The shoulder of a surgical arm looks like a level barrel, 116 mm in diameter. A box-shaped link turns in it between two fixed cheeks, and its cut-off rear end leaves a gap on top. Close that gap.
- The origin is the pivot's axis; x runs along the link and z up from it.
- The link is a tube 90 mm wide and 100 mm high with 5 mm walls, its corners rounded to 8 mm outside. Its roof is at z = 50 mm. At the rear it is cut along a slope, from (14.6, 50) down through (0, 30).
- The cheeks' inner faces are 93.2 mm apart.
- On three of the four arms a fixed shoulder plate lies over the barrel's rear, its underside at z = 58 mm with the link level. Its round front edge is at x = -7 mm in the middle and x = -22.5 mm beside the cheeks.
- The link swings ±40°, and the part may not rub on anything fixed.
- Wires enter the link's open end below the gap. Others cross into the barrel from behind, about level with the axis or lower.
- There is no load but a knock or a wiping hand.
- 80 a year.

I let the hood ride on the link, because a fixed one would need a slot for 80° of swing. Its crown is part of a cylinder about the pivot's axis, so it keeps to the barrel's round as it turns. At 112 mm in diameter it lies 2 mm below the cheeks' edge, and at 90 mm wide it clears each cheek by 1.6 mm.

The crown is 2.5 mm thick. It runs from 63° at the roof to a rounded rear edge, at 139° in the middle and 157° at the corners. Under it, as far back as 120°, stand two side walls, 5 mm thick like the tube's, and shaped to the sloping cut and the roof. They sit edge to edge on the tube's own walls up to z = 42 mm and are glued there, so no screw reaches into the wires' way. Above that the tube's rounded corners fall away, and flat feet would leave a notch on each side, up to 8 mm high at the roof. So the feet follow the rounding down to z = 45 mm, where they are still 0.6 mm thick. The groove left below them is 3 mm high and at most 0.6 mm deep, and the glue fills it. Between them the hood is hollow, which leaves the link's end open for the wires.

Curved crown and sloped seat in one thin piece suit nylon powder printing; it is painted to match the link.

The link's lowest position sets the crown's length. A crown that ended at 120° would stand at 80° with the link 40° down, and leave the barrel open from there to the shoulder plate, by 17 mm in the middle and 32 mm at the cheeks; a finger in there would be caught when the link rises. So the crown runs on alone, without side walls, and with the link down its rear edge still lies 2 mm or more behind the plate's front edge. The slit between crown and plate is 3 mm in the middle and under 8 mm at the cheeks.

The rear edge is rounded like the plate's for the sake of the wires that come in from behind. A straight edge at 160° would sweep down to 200° with the link up, and the rear edge of the link's floor comes up to 201° with the link down, which would leave them no way in. The rounded edge comes down only to about 180° in the middle. There a way in stays free at every height of the link, 40 mm wide and from 3 to 18 mm below the axis. I ask the wiring's designer to bring the wires in there and not beside a cheek, and to keep all wires in the barrel within 51 mm of the axis, since the crown's inside passes at 53.5 mm.

The model, in OpenSCAD:

```openscad
// Barrel hood.
// It turns with the link, and covers the top of the barrel between the cheeks at every height of the link.

$fn = 288;
eps = 0.01;

BARREL_D = 116;
HEIGHT_LONG = 320;
HEIGHT_TUBE = [90, 100, 5];
HEIGHT_RANGE = [-40, 40];
LINK_WIDE = 146;  // the shoulder plate's diameter
HANGING_PIVOT = [80, -74];  // from the middle of the shoulder plate: forward, up
PRINT_WALL = 2.5;

HEIGHT_REAR = [
    [HEIGHT_LONG, 60, 0], [22, 60, 0], [-31, -12, 14],
    [-31, -40, 12], [-6, -60, 0], [HEIGHT_LONG, -60, 0]
];

w = HEIGHT_TUBE[0];
h = HEIGHT_TUBE[1];
wall = HEIGHT_TUBE[2];
d = BARREL_D - 4;

function polar(r, angle) = r * [cos(angle), sin(angle)];
function unit(v) = v / norm(v);
function heading(v) = atan2(v.y, v.x);

// The outline of a convex, anticlockwise polygon with corners [x, y, r].
function rounded(points, steps = 32) = [
    for (i = [0 : len(points) - 1])
        let (
            n = len(points),
            p = [points[i][0], points[i][1]],
            r = points[i][2],
            before = points[(i + n - 1) % n],
            after = points[(i + 1) % n],
            a = unit([before[0], before[1]] - p),
            b = unit([after[0], after[1]] - p),
            centre = p + (a + b) * r / abs(cross(a, b)),
            start = heading(-a),
            sweep = (heading(b) - start + 360) % 360,
            last = r > 0 ? steps : 0
        )
        for (j = [0 : last])
            centre + polar(r, start - 90 + sweep * j / max(last, 1))
];

module rect(x0, x1, y0, y1, r = 0) {
    polygon(rounded([[x0, y0, r], [x1, y0, r], [x1, y1, r], [x0, y1, r]]));
}

module sector(start, end) {
    polygon([[0, 0], polar(120, start), polar(120, end)]);
}

// Extrudes an x, z profile across y.
module side_pad(width) {
    rotate([90, 0, 0])
        linear_extrude(width, center = true)
            children();
}

module crown() {
    side_pad(w)
        intersection() {
            difference() {
                circle(d = d);
                circle(d = d - 2 * PRINT_WALL);
            }
            sector(50, 160);
        }
}

module walls() {
    for (side = [-1, 1])
        translate([0, side * (w - wall) / 2, 0])
            side_pad(wall)
                intersection() {
                    circle(d = d - PRINT_WALL);
                    sector(50, 120);
                }
}

module link() {
    intersection() {
        rotate([90, 0, 90])
            linear_extrude(120, center = true)
                union() {
                    rect(-w, w, -60, h / 2 - 5);
                    rect(-w / 2, w / 2, 0, h / 2, 1.6 * wall);
                }
        side_pad(2 * w + 2 * eps)
            polygon(rounded(HEIGHT_REAR));
    }
}

module barrel_hood() {
    difference() {
        union() {
            crown();
            walls();
        }
        // With the link down, the crown ends 2 mm under the shoulder plate's round edge; the wires pass behind it
        rotate([0, HEIGHT_RANGE[0], 0])
            translate([-HANGING_PIVOT[0], 0, 0])
                cylinder(d = LINK_WIDE - 4, h = BARREL_D);
        // the link, with its rounded corners down to where the feet would grow too thin
        link();
    }
}

barrel_hood();
```
